Rear wall of a control box, 439 wide, 260 deep and 318.5 high under its lid. It carries two circuit boards and lets cooling air through; a fan sits in the front wall. Datum: the middle of the box's lower rear edge; x sideways, z up.

- Boards inside: 170 × 110 at (35, 168), six M3 holes at x 0 and ±80.5, z ±50.5 from its middle; 150 × 70 at (35, 270), four at ±70.5, ±30.5. They stand 8 inside the wall's outer face.
- Frame: M6 screws through the box's 1.5 mm floor at x ±175, 21 inside the wall.
- Behind the wall, 5 from its outer face, stand two uprights of the frame, 30 wide, at x −105 and 175. They reach past the box's top.
- Lid: M4 screws at x −206, −60 and 206, 11 inside.
- A conduit with a 25 mm fitting leaves upward at x −88, 22 inside.
- Two rocker switches (19.2 × 13), a fuse and a reset button (12 mm), and an M4 earth stud.
- 70 W of heat, with the air to warm by 10 K at most.
- 300 a year.

Everything here fixes to flat sheet, so the wall is one folded piece of 1.5 mm 5052-H32, laser-cut and powder coated. With boards, switches and wiring on it, it can be finished on a bench.

- **Shelf:** 45 deep at the top. It takes the lid's clinch nuts and the conduit's 25.5 mm hole.
- **Foot:** 32 deep. It lies on the box's floor and shares its two M6 screws.
- **Sides:** 15 mm returns stiffen the wall. The corners stay open, so nothing needs welding.
- **Boards:** ten pressed-in M3 standoffs.
- **Switches, fuse and reset:** grouped at x −185 and −150, beside the boards.
- **Earth:** a pressed-in M4 stud at (−130, 60). The powder coat is masked round it on the inside, so that its toothed washer bites on bare metal.
- **Air:** 38 slots of 56 × 4 lie below and beside the boards, 84 cm² in all. 70 W at 10 K needs 70 / (1.2 × 1,005 × 10) = 5.8 litres a second, which is 0.7 m/s through them. The upright at x 175 covers 30 mm of each of the 20 slots beside the boards. If no air passed there, the other 60 cm² would carry it at 1 m/s, which is still slow.

The part in CadQuery (millimetres):

```python
"""Box back. The origin is the middle of the box's lower front edge; the wall's outer face is y = 260."""

import cadquery as cq

CLEAR = {3: 3.4, 4: 4.5, 5: 5.5, 6: 6.6, 8: 9}  # ISO 273 medium
CLINCH_HOLE, STANDOFF_HOLE = {3: 4.2, 4: 5.4, 6: 8.7}, {3: 4.2, 4: 7.1}
SHEET = 1.5
WIDE = 60
CORE_AT = 15
FRAME_W = 440
SIDE_X = FRAME_W / 2 - WIDE / 2
MAST_X = SIDE_X - CORE_AT
BOARD_EDGE = 4.5
BOX_D = 260
BOX_H = 320
BOX_RETURN = 15
BOX_SHELF = 45
BOX_SOLE = 32
BOX_HALF, BOX_UNDER = FRAME_W / 2 - 0.5, BOX_H - SHEET
LID_XS, LID_EDGE = (-206, -60, 206), 11
FLOOR_SCREWS = [(s * MAST_X, y) for y in (100, BOX_D - 21) for s in (-1, 1)]
BACK_EARTH_AT = (-130, 60)
CONTROL_BOARD, MAIN_BOARD, CONTROL_AT, MAIN_AT = (170, 110), (150, 70), (35, 168), (35, 270)
ROCKERS, ROCKER_HOLE, FUSE_AT, RESET_AT, FUSE_BARREL = [(-185, 260), (-150, 260)], (19.2, 13), (-185, 215), (-150, 215), 12
VENT_L, VENT_W, VENT_PITCH = 56, 4, 10
CONDUIT_X = -88
CONDUIT_Y = 238
GLAND_BARREL = 25


def board_holes(size):
    return [(a * (size[0] / 2 - BOARD_EDGE), b * (size[1] / 2 - BOARD_EDGE)) for a in ((-1, 0, 1) if size == CONTROL_BOARD else (-1, 1)) for b in (-1, 1)]


BACK_STANDOFFS = [(at[0] + x, at[1] + z) for size, at in ((CONTROL_BOARD, CONTROL_AT), (MAIN_BOARD, MAIN_AT)) for x, z in board_holes(size)]
BOX_STRIP = BOX_HALF - 2 * SHEET - 0.5

t = SHEET
wall = cq.Workplane("XZ", origin=(0, BOX_D, 0))
shelf = cq.Workplane("XY", origin=(0, 0, BOX_UNDER))
sole = cq.Workplane("XY", origin=(0, 0, 2 * t))

# The wall with its shelf and sole
strip = (
    cq.Workplane("YZ")
    .moveTo(BOX_D - BOX_SHELF, BOX_UNDER)
    .lineTo(BOX_D - 2 * t, BOX_UNDER)
    .tangentArcPoint((BOX_D, BOX_UNDER - 2 * t), relative=False)
    .lineTo(BOX_D, 3 * t)
    .tangentArcPoint((BOX_D - 2 * t, t), relative=False)
    .lineTo(BOX_D - BOX_SOLE, t)
    .lineTo(BOX_D - BOX_SOLE, 2 * t)
    .lineTo(BOX_D - 2 * t, 2 * t)
    .tangentArcPoint((BOX_D - t, 3 * t), relative=False)
    .lineTo(BOX_D - t, BOX_UNDER - 2 * t)
    .tangentArcPoint((BOX_D - 2 * t, BOX_UNDER - t), relative=False)
    .lineTo(BOX_D - BOX_SHELF, BOX_UNDER - t)
    .close()
    .extrude(BOX_STRIP, both=True)
)

# The returns at both sides of the wall
returns = (
    cq.Workplane("XY", origin=(0, 0, 4 * t))
    .moveTo(-BOX_HALF, BOX_D - BOX_RETURN)
    .lineTo(-BOX_HALF, BOX_D - 2 * t)
    .tangentArcPoint((2 * t - BOX_HALF, BOX_D), relative=False)
    .lineTo(BOX_HALF - 2 * t, BOX_D)
    .tangentArcPoint((BOX_HALF, BOX_D - 2 * t), relative=False)
    .lineTo(BOX_HALF, BOX_D - BOX_RETURN)
    .lineTo(BOX_HALF - t, BOX_D - BOX_RETURN)
    .lineTo(BOX_HALF - t, BOX_D - 2 * t)
    .tangentArcPoint((BOX_HALF - 2 * t, BOX_D - t), relative=False)
    .lineTo(2 * t - BOX_HALF, BOX_D - t)
    .tangentArcPoint((t - BOX_HALF, BOX_D - 2 * t), relative=False)
    .lineTo(t - BOX_HALF, BOX_D - BOX_RETURN)
    .close()
    .extrude(BOX_UNDER - 7 * t)
)

rockers = wall.pushPoints(ROCKERS).rect(*ROCKER_HOLE).extrude(t).edges("|Y").fillet(0.3)
vents = [(x, 40 + VENT_PITCH * k) for x, rows in ((-40, 6), (30, 6), (100, 6), (170, 20)) for k in range(rows)]

result = (
    strip.union(returns)
    .copyWorkplane(shelf)
    .pushPoints([(x, BOX_D - LID_EDGE) for x in LID_XS]).hole(CLINCH_HOLE[4], t)
    .copyWorkplane(shelf)
    .pushPoints([(CONDUIT_X, CONDUIT_Y)]).hole(GLAND_BARREL + 0.5, t)
    .copyWorkplane(sole)
    .pushPoints(FLOOR_SCREWS[2:]).hole(CLEAR[6], t)
    .copyWorkplane(wall)
    .pushPoints(BACK_STANDOFFS).circle(STANDOFF_HOLE[3] / 2).cutBlind(t)
    .copyWorkplane(wall)
    .pushPoints([FUSE_AT, RESET_AT]).circle((FUSE_BARREL + 0.5) / 2).cutBlind(t)
    .copyWorkplane(wall)
    .pushPoints([BACK_EARTH_AT]).circle(4 / 2).cutBlind(t)
    .copyWorkplane(wall)
    .pushPoints(vents).slot2D(VENT_L, VENT_W).cutBlind(t)
    .cut(rockers)
)
```
